Four times on each drone, 600 times a year, a lift motor has to be fixed to the end of a 16 mm carbon boom. The motor's bell is 50 mm across, its base has four M3 threads on a 25 mm circle, and it pulls upward with 37 N and twists with up to 0.9 N·m; the boom's axis passes 3 mm above that base and the tube ends 40 mm from the motor's axis. The mount also houses the speed controller (34 × 20 × 9.5 mm, about 10 W of heat), which a cover on two M2 screws presses up from below. It passes a 7.4 mm cable with its 10.5 × 7.6 mm plug from the boom, through a grommet 13 mm outside, and a 17 × 7 mm plug from the motor, and works outdoors in the propeller's wash.

The controller's heat settles the material: plastic would insulate it. I mill the mount from a block of 6061-T6, in three set-ups, and anodise it.

It is a cup with a 3 mm web. The motor stands on top, and the controller lies against the underside through a thermal pad, so heat flows into metal that the wash cools. The motor's screws are countersunk from below and leave that face flat. The 54 mm bore leaves 2 mm round the bell, with a wall of 1.5 mm that thickens to 2.5 mm at the rim.

The boom is bonded 20 mm deep in a 16.1 mm socket with 3 mm of wall, and an M2.5 screw from below locks it. The rotor's 1.85 N·m at mid-socket gives about 1.7 MPa of edge pressure. A window in the web passes the motor's plug, and a bay toward the boom lets the leads swing out below.

CAD program (build123d, mm):

```python
"""Motor mount. A cup round the motor, with the speed controller under its web; the boom enters along y."""

from build123d import *

M3_CLEAR, M3_SINK = 3.4, 6.72          # ISO 10642
SIDES = (1, -1)                        # left and right, or upper and lower
UP, DOWN = (Align.CENTER, Align.CENTER, Align.MIN), (Align.CENTER, Align.CENTER, Align.MAX)
BOOM_D = 16
CUP_D, CUP_BAND_D, CUP_BORE = 57, 59, 54
CUP_BOTTOM, CUP_WEB, CUP_BAND, CUP_TOP = -15, (-6, -3), 15, 22
PAD_WIDTH, PAD_Y, LUG_D, LUG_END, BOOM_SEAT, LUG_SCREW = 24, 38, 22, 60, 40, 51
MOTOR_PCD, VENTS, VENT_D = 25, [(s * 21, 4) for s in SIDES], 7  # four M3 on 25: the usual face of a 41 mm outrunner
SHAFT_HOLE, MOUNT_BORE, COVER_SCREWS = 10, (13, 7), [(s * 21.5, -8) for s in SIDES]
LOOM_BAY, WEB_WINDOW, BAY_CORNER = (18, 36, 4), 14.5, 4.2   # open from below, so that the leads swing out with the controller: width, end and ceiling


def frame_plane(y):
    return Plane.XZ.offset(-y)


COLLAR_BORE = BOOM_D + 0.1


def mount_outline(radius):
    """The motor mount in plan, with the block for its boom socket."""
    with BuildSketch() as outline:
        Circle(radius)
        Rectangle(PAD_WIDTH, LUG_END, align=(Align.CENTER, Align.MIN))
        fillet(outline.vertices().filter_by_position(Axis.Y, 20, 30), 6.5)
    return outline.sketch


def loom_bay():
    """The bay between cup and boom, in plan."""
    with BuildSketch() as bay:
        with Locations((0, LOOM_BAY[1])):
            RectangleRounded(LOOM_BAY[0], LOOM_BAY[1] - WEB_WINDOW - 1, BAY_CORNER, align=(Align.CENTER, Align.MAX))
    return bay.sketch


def web_window():
    """The motor's leads and their plug pass down through it, in plan."""
    with BuildSketch() as window:
        Circle(CUP_BORE / 2)
        split(bisect_by=frame_plane(WEB_WINDOW), keep=Keep.BOTTOM)
        fillet(window.vertices().filter_by_position(Axis.Y, WEB_WINDOW - 0.1, WEB_WINDOW + 0.1), BAY_CORNER)
    return window.sketch


with BuildPart() as mount:
    with BuildSketch(Plane.XY.offset(CUP_BOTTOM)):
        add(mount_outline(CUP_D / 2))
        Rectangle(2 * CUP_D, 2 * PAD_Y, mode=Mode.INTERSECT)
    extrude(amount=CUP_BAND - CUP_BOTTOM)
    with Locations((0, 0, CUP_BAND)):
        Cylinder(CUP_BAND_D / 2, CUP_TOP - CUP_BAND, align=UP)
    with Locations(frame_plane(PAD_Y)):
        Cylinder(LUG_D / 2, LUG_END - PAD_Y, align=DOWN)
    for z, align in zip(CUP_WEB, (DOWN, UP)):
        with Locations((0, 0, z)):
            Cylinder(CUP_BORE / 2, 30, align=align, mode=Mode.SUBTRACT)
    with Locations(Plane.XY.offset(CUP_WEB[0]).reverse()):
        Hole(SHAFT_HOLE / 2)
        with PolarLocations(MOTOR_PCD / 2, 4, 45):
            CounterSinkHole(M3_CLEAR / 2, M3_SINK / 2, counter_sink_angle=90)
    with Locations(*VENTS):
        Hole(VENT_D / 2)
    with Locations(*COVER_SCREWS):
        Hole(2 / 2)
    with BuildSketch(Plane.XY.offset(LOOM_BAY[2])):
        add([web_window(), loom_bay()])
    extrude(amount=CUP_BOTTOM - LOOM_BAY[2], mode=Mode.SUBTRACT)
    with Locations(frame_plane(LUG_END).reverse()):
        Hole(COLLAR_BORE / 2, LUG_END - BOOM_SEAT)
        Hole(MOUNT_BORE[0] / 2, LUG_END - BOOM_SEAT + MOUNT_BORE[1])
        Cone(COLLAR_BORE / 2, COLLAR_BORE / 2 + 0.5, 0.5, align=DOWN, mode=Mode.SUBTRACT)
    with Locations((0, LUG_SCREW, 0)):
        Cylinder(2.5 / 2, LUG_D, align=DOWN, mode=Mode.SUBTRACT)

result = mount.part
```
